This piece joins a hollow machine beam to a column whose face is 12 mm from the beam's end, at the left and at the right. From the beam's mid-height and the front face into which its rails are let 1 mm deep (forward positive), the beam has M5 threads at (±30, -5) and (±57, -75) mm; the column's wall, 4 mm thick, brings M8 screws at (±50, 18.5) and (±50, -59.5) and 6 mm dowels at (0, -20.5) and (0, -59.5); wiring 18 mm thick crosses at 38 mm above, 25.5 mm behind; two buffers with M4 studs stand at (±25, 34); a position switch has M3 screws at (0, 15.5) and (0, 34.5); and a front cover is screwed on with M4 at ±35 mm, 44 mm ahead. A 7.7 kg carriage may hit both buffers at 0.8 m/s with 1.7 kN, and 600 pieces are needed a year.

Two bolt patterns that do not match have to meet in 12 mm, so the joint is a plate: 6061-T6, milled to 130 x 127 mm, from 83 mm behind the face that takes the rails to 44 mm ahead of it.

It is screwed to the beam first. The four M5 heads are sunk 5.2 mm, below the face that meets the column. The M8 screws then come through the column into threads in the plate. The full 12 mm gives them one and a half diameters, which the column's 4 mm wall could not.

The dowel holes are reamed 0.02 mm under 6 mm, so the dowels stay in the plate and set the beam's height at assembly.

The buffers screw into the plate, and the column stands behind it, so the 1.7 kN goes straight through.

Every hole has its mirror image about mid-height or lies on it, the 20 mm wiring hole included. The same part therefore fits left and right, turned half round. The cover's threads are in the front edge, 9 mm deep.

The model, in build123d:

```python
"""Beam end, lying on its back: x runs from the beam's end to the column, y is up from mid-height, z is forward from the face that takes the rails."""

from build123d import *

PITCH = {3: 0.5, 4: 0.7, 5: 0.8, 8: 1.25, 10: 1.5}
CLEAR = {3: 3.4, 4: 4.5, 5: 5.5, 8: 9, 10: 11}
SINK = {3: (6.5, 3.2), 4: (8, 4.2), 5: (10, 5.2)}  # counterbore, its depth
LEAD_IN, DOWEL_GRIP = 0.5, 0.02  # an m6 dowel's hole in aluminium is reamed so much under size
UP = Rot(0, 0, 0)
RIGHT = Rot(0, 90, 0)
LEFT = Rot(0, -90, 0)
CUT = Mode.SUBTRACT


def grid(xs, ys):
    return [(x, y) for x in xs for y in ys]


def pair(half, middle=0):
    return (middle - half, middle + half)


def on(way, level, points):
    """Spots on the face that looks along way; points give the two other coordinates, in the order x, y, z."""
    axis = [round(abs(c)) for c in Plane(way).z_dir].index(1)
    return [Pos(*p[:axis], level, *p[axis:]) * way for p in points]


def within(frames, spots=(UP,), lift=0):
    """The spots in each of the frames, lifted along their own axis."""
    frames, spots = ([v] if isinstance(v, Location) else v for v in (frames, spots))
    return [f * s * Pos(0, 0, lift) for f in frames for s in spots]


RAIL_SEAT = 1
BLOCK_H = 28
GUIDE_H = BLOCK_H - RAIL_SEAT
PLATE_T = 10
SENSOR_HOLES = grid([0], pair(9.5))
FLAG_HOLES = grid(pair(6), [7])
HARNESS_D = 24
COLUMN_D = 125
COLUMN_FRONT = 465
COLUMN_Y = COLUMN_FRONT + COLUMN_D / 2
BOLT_Y = pair(39)
BEAM_BOLTS, BEAM_DOWELS, BEAM_WAYS = grid(BOLT_Y, pair(50)), [(0, 0), (BOLT_Y[1], 0)], grid([5], pair(38))
BEAM_H = 130
BEAM_FRONT = 463
BEAM_END_T = 12
WEB_Y = 507
BEAM_LIP, BEAM_REAR = WEB_Y - BEAM_FRONT, WEB_Y - COLUMN_FRONT - COLUMN_D
BEAM_END_HOLES = grid(pair(30), [-PLATE_T / 2]) + grid(pair(57), [BEAM_REAR + 8])
BEAM_COVER_HOLES = pair(35)
X_BUFFERS = grid(pair(25), [34])
X_SENSOR = Pos(0, 0, GUIDE_H + PLATE_T / 2 - FLAG_HOLES[0][1]) * LEFT * Rot(0, 0, -90)


def pad(xs, ys, zs, r=0, mode=Mode.ADD, at=UP):
    """A block between the given faces, its upright corners rounded."""
    with BuildSketch(Plane(at).offset(min(zs))) as outline:
        with Locations((sum(xs) / 2, sum(ys) / 2)):
            size = abs(xs[1] - xs[0]), abs(ys[1] - ys[0])
            RectangleRounded(*size, r) if r else Rectangle(*size)
    extrude(outline.sketch, abs(zs[1] - zs[0]), mode=mode)


def rod(d, zs, at=UP, mode=Mode.ADD):
    with Locations(*within(at, lift=zs[0])):
        Cylinder(d / 2, zs[1] - zs[0], align=(Align.CENTER, Align.CENTER, Align.MIN), mode=mode)


def hole(spots, d, depth, lead=0):
    rod(d, (-depth, 0), spots, CUT)
    if lead:
        with Locations(*within(spots, lift=-lead)):
            Cone(d / 2, d / 2 + lead, lead, align=(Align.CENTER, Align.CENTER, Align.MIN), mode=CUT)


def counterbored(spots, m, thickness, sink=None):
    hole(spots, CLEAR[m], thickness)
    hole(spots, SINK[m][0], sink or SINK[m][1])


def tapped_blind(spots, m, depth):
    hole(spots, m, depth)
    hole(spots, m - PITCH[m], depth + 2 * PITCH[m])


SENSOR_SPOTS = on(UP, 0, SENSOR_HOLES)


def beam_end_spots(points):
    """Points of a column's inner face, on the beam end that lies against it."""
    return on(RIGHT, BEAM_END_T, [(z, WEB_Y - COLUMN_Y - y) for y, z in points])


BEAM_COVER_SPOTS = on(UP, BEAM_LIP, grid([BEAM_END_T / 2], BEAM_COVER_HOLES))
BEAM_BUFFER_SPOTS = on(LEFT, 0, X_BUFFERS)

with BuildPart() as p:
    pad((0, BEAM_END_T), pair(BEAM_H / 2), (BEAM_REAR, BEAM_LIP))
    counterbored(on(RIGHT, BEAM_END_T, BEAM_END_HOLES), 5, BEAM_END_T)
    hole(beam_end_spots(BEAM_BOLTS), 8, BEAM_END_T)
    hole(beam_end_spots(BEAM_DOWELS), 6 - DOWEL_GRIP, BEAM_END_T, LEAD_IN)
    hole(beam_end_spots(BEAM_WAYS), HARNESS_D - 4, BEAM_END_T)
    hole(BEAM_BUFFER_SPOTS, 4, BEAM_END_T)
    hole(within(X_SENSOR, SENSOR_SPOTS), 3, BEAM_END_T)
    tapped_blind(BEAM_COVER_SPOTS, 4, 9)

result = p.part
```
